When a 200 A elbow plug is pulled off live, an arc is drawn from its copper probe, and this piece, following the copper out through the bushing's narrow bore, must help to put it out. Take the end of the probe's contact length as the datum. Up to there the copper is 12.7 mm across, its edge rounded 1 mm. Then comes a 9.5 mm spigot, 10 mm long, with a groove of 8 mm diameter in its first 2.5 mm.

From the spigot a 6 mm glass-fibre pin runs on to 59 mm, with ring grooves 0.5 mm deep at 6 and 12 mm from its tip. The piece covers both spigot and pin, and must slide through contact fingers made for 12.7 mm without catching. It may reach 70 mm. We need 150,000 a year.

Acetal gives off gas when an arc plays on it, and the gas cools the arc. It also slides well. I injection mould it straight over spigot and pin, so no joint needs gluing.

It is 12.4 mm across, 0.15 mm a side under the copper, so the fingers ride down on to it with no raised edge to catch. It starts 0.5 mm back, over the copper's rounded edge, which leaves no notch between them.

The plastic fills the spigot's groove at one end and the pin's ring grooves at the other. Held at both, it shrinks on to the copper and cannot creep off. The wall is 3.2 mm over the pin, thin enough to mould without voids, and 1.45 mm over the spigot. The tip is at 63 mm, 4 mm beyond the pin, and rounded 4.5 mm to find its way into the bushing.

The model, in FreeCAD:

```python
"""Arc follower. X runs along the probe towards its tip; the end of the copper's contact length, the brief's datum, is at X = 130 (ROD_END)."""

import math

import FreeCAD as App
import Part
from FreeCAD import Vector

CUFF_X = 118
PROBE_R, FOLLOWER_R, PROBE_TIP, TIP_ROUND = 6.35, 6.2, 193, 4.5
ROD_END, ROD_ROUND = CUFF_X + 12, 1  # the fingers grip up to 11 behind the bushing's shoulder
RELIEF_W = 2.5
SPIGOT_R, SPIGOT_END, LOCK_R = 4.75, ROD_END + 10, 4  # crimped on the pin; the follower covers it and locks in its groove
PIN_D, PIN_DEPTH, PIN_L, PIN_ROUND = 6, 16, 65, 1
PIN_X = SPIGOT_END - PIN_DEPTH
KEYS, KEY_R, KEY_DEPTH = (6, 12), 1.5, 0.5  # ring grooves behind the pin's tip, which hold the follower's far end
CHAMFER = 0.5  # edge break


def outline(*corners):
    """A polygon; a third number rounds that (square) corner."""
    points = [Vector(c[0], 0, c[1]) for c in corners]
    arcs, ends = [], []
    for i, corner in enumerate(corners):
        p = points[i]
        if len(corner) == 3:
            radius = corner[2]
            u = (points[i - 1] - p).normalize()
            v = (points[(i + 1) % len(points)] - p).normalize()
            start, end = p + u * radius, p + v * radius
            middle = p + (u + v) * (radius * (1 - math.sqrt(0.5)))
            arcs.append(Part.Arc(start, middle, end).toShape())
            ends.append((start, end))
        else:
            arcs.append(None)
            ends.append((p, p))
    edges = []
    for i, arc in enumerate(arcs):
        if arc:
            edges.append(arc)
        edges.append(Part.LineSegment(ends[i][1], ends[(i + 1) % len(ends)][0]).toShape())
    return Part.Face(Part.Wire(edges))


def turned(*corners):
    """A half section of (x, z) corners, spun about X."""
    return outline(*corners).revolve(Vector(0, 0, 0), Vector(1, 0, 0), 360)


def make_core():
    """The rod's end with its reinforcing pin."""
    tip = PIN_X + PIN_L
    # Contact length, grooved spigot and the pin
    core = turned((PIN_X, 0), (PIN_X, PROBE_R), (ROD_END, PROBE_R, ROD_ROUND), (ROD_END, LOCK_R),
                  (ROD_END + RELIEF_W, LOCK_R), (ROD_END + RELIEF_W, SPIGOT_R),
                  (SPIGOT_END, SPIGOT_R, ROD_ROUND), (SPIGOT_END, PIN_D / 2 + CHAMFER),
                  (SPIGOT_END - CHAMFER, PIN_D / 2), (tip, PIN_D / 2, PIN_ROUND), (tip, 0))
    for key in KEYS:
        core = core.cut(Part.makeTorus(PIN_D / 2 - KEY_DEPTH + KEY_R, KEY_R, Vector(tip - key, 0, 0), Vector(1, 0, 0)))
    return core


follower = turned((ROD_END - ROD_ROUND, 0), (ROD_END - ROD_ROUND, FOLLOWER_R),
                  (PROBE_TIP, FOLLOWER_R, TIP_ROUND), (PROBE_TIP, 0))
follower = follower.cut(make_core())

result = follower
Part.show(result)
```
